In a drone's outrunner motor this part joins the spinning magnet ring to the shaft and the propeller hub. Heights are from the stator's top face: the ring, 101 mm bore and 104 outside, ends at 7 mm; a spacer on the 12 mm shaft also ends at 7; the underside of the shaft's 16 mm head is at 16, where the hub sits too, held by four M4 screws at ±13 and ±8 mm from the axis. The windings stand 2.5 mm proud between radii of 33.5 and 45.5 mm and need cooling air; the part turns at up to 4,500 rpm with 8.5 N m and 230 N of lift, in dust and spray, and 4,000 are made a year.

Run-out between ring and shaft becomes vibration at 4,500 rpm, so I turn the ring's spigot and the shaft's bore in one chucking, from 6061 bar. Vents and screw holes are milled afterwards, and it is balanced with ring and shaft in place.

The bell is a 3 mm disc, 104 mm across, with a central boss 9 mm high that fills the space from spacer to shaft head. Lift presses the boss up against that head: 230 N on about 85 mm², under 3 MPa. The bore is 11.97 mm, a press fit.

The spigot is 0.09 mm larger than the ring's bore and 6 mm long, which stops it 1 mm above the stator. Inside it is recessed to 96 mm, clear of the windings.

Eight 16 mm vents on a 72 mm circle open straight over the windings. The boss is 42 mm across at its top, so the hub's four threads have metal all round.

The model, in CadQuery:

```python
"""Bell. The stator's top face, from which the heights are given, is at z = 80 here."""

import cadquery as cq

SHAFT_D = 12
BELL_D = 104
RING_BORE = 101
BELL_Z = 87
BELL_T = 3
HUB_Z = 96
VENT_PCD, VENT_D, VENTS = 72, 16, 8
RING_PRESS = 0.09
HUB_SCREWS = [(x, y) for x in (-13, 13) for y in (-8, 8)]

BELL_PROFILE = [(RING_BORE / 2 - 0.4, BELL_Z - 6), ((RING_BORE + RING_PRESS) / 2, BELL_Z - 5), ((RING_BORE + RING_PRESS) / 2, BELL_Z), (BELL_D / 2, BELL_Z), (BELL_D / 2, BELL_Z + BELL_T - 1),
                (BELL_D / 2 - 1, BELL_Z + BELL_T), (26, BELL_Z + BELL_T), (21, HUB_Z)]
BELL_RECESS, BELL_BORE = RING_BORE - 5, SHAFT_D - 0.03

result = (
    cq.Workplane("XZ")
    .polyline([(0, BELL_Z), (BELL_RECESS / 2, BELL_Z), (BELL_RECESS / 2, BELL_PROFILE[0][1]), *BELL_PROFILE, (0, HUB_Z)])
    .close()
    .revolve(360, (0, 0, 0), (0, 1, 0))
    .faces(">Z")
    .workplane(origin=(0, 0, HUB_Z))
    .pushPoints([(0, 0)])
    .hole(BELL_BORE)
    .polarArray(VENT_PCD / 2, 180 / VENTS, 360, VENTS)
    .hole(VENT_D)
    .pushPoints(HUB_SCREWS)
    .hole(4)
)
```
